- Finger grip and insulation for the battery plug of a rented drone, pulled at every battery change.
- Datum: centre of the mating socket's mouth; x to the craft's left, y aft out of the socket, z up.
- Plug body: 10.2 x 5.2 mm, back face at y = 6.5. Solder cups at x = ±2.5 end at y = 9.
- Two 2.3 mm silicone cores are already soldered on. They leave together to the left and 45° downward, centred at y = 8.
- Joints carry up to 29.9 A and must not be touchable or flex.
- Behind: guard rings end at y = 18.3 and can be pushed in 2.7 mm.
- The socket stands in a recess 26 mm wide. Its two screws, at x = ±8.5, have 4 mm heads that stand out to y = 0.6.
- Dust and damp. One per drone, 150 a year.

Since the cores are soldered first, the hood has to go on from behind. Its two slanted wire slots therefore run out to the open front edge, and it slides over the finished joint. It is filled with epoxy first, which buries the cups and stops the wires flexing at the solder.

A bore of 10.6 x 5.6 mm gives 0.2 mm round the plug. It ends in a 0.7 mm ledge against the plug's back, and a smaller room behind clears the cups by 0.5 mm. With 1.2 mm walls the hood ends at y = 10.7, well short of the pushed-in rings.

Three raised ribs give the fingers a hold. PA12 insulates, and powder printing forms the slanted slots without tooling.

The part in build123d (millimetres):

```python
"""Plug hood. A ribbed grip, filled with epoxy and pushed over the plug's back: it buries the solder cups, and leads both cores out sideways."""

from build123d import *

TAIL_WALL_Y = 85
PACK_Y = 6  # middle of the battery's cells; like TAIL_WALL_Y and PACK, measured from the craft's centre
PACK = [(10, -77.5), (20.5, -66), (20.5, PACK_Y + 66), (9, PACK_Y + 81)]  # half the battery case's outline from above; only its rear end, at y = 87, is used here
PACK_WALL = 1.2
XT30_W = 10.2
XT30_H = 5.2
XT30_PITCH = 5
XT30_MOUTH = 1
PLUG_L = 6.5
PLUG_CUP_END = 9
LEAD_D = 2.3
LEAD_BEND_R = 7
LEAD_SLANT = 45
LEAD_Y = PACK[-1][1] + LEAD_BEND_R
HOOD_FROM, HOOD_PLAY, HOOD_LEDGE, HOOD_RIBS = 1.5, 0.2, 0.7, (3, 5.5, 8)

bore, lead_y = (XT30_W + 2 * HOOD_PLAY, XT30_H + 2 * HOOD_PLAY), LEAD_Y - TAIL_WALL_Y - XT30_MOUTH
outside, room_end = [size + 2 * PACK_WALL for size in bore], PLUG_CUP_END + 0.5
with BuildPart() as hood:
    with BuildSketch(Plane.XZ.offset(-HOOD_FROM)):
        RectangleRounded(*outside, 1.2)
    extrude(amount=HOOD_FROM - room_end - PACK_WALL)
    chamfer(hood.edges().group_by(Axis.Y)[-1], 0.5)
    with BuildSketch(*[Plane.XZ.offset(-y) for y in HOOD_RIBS]):
        RectangleRounded(outside[0] + 0.8, outside[1] + 0.8, 1.6)
    extrude(amount=0.5, both=True)
    Box(bore[0], PLUG_L, bore[1], align=(Align.CENTER, Align.MIN, Align.CENTER), mode=Mode.SUBTRACT)
    chamfer(hood.faces().sort_by(Axis.Y)[0].inner_wires()[0].edges(), 0.3)
    Box(bore[0] - 2 * HOOD_LEDGE, room_end, bore[1] - 2 * HOOD_LEDGE, align=(Align.CENTER, Align.MIN, Align.CENTER), mode=Mode.SUBTRACT)
    with BuildSketch(*[Plane(Pos(s * XT30_PITCH / 2, 0) * Rot(0, 90 + LEAD_SLANT, 0)) for s in (1, -1)]):
        SlotCenterToCenter(2 * lead_y, LEAD_D + 0.1, rotation=90)
    extrude(amount=XT30_W, mode=Mode.SUBTRACT)

result = hood.part
```
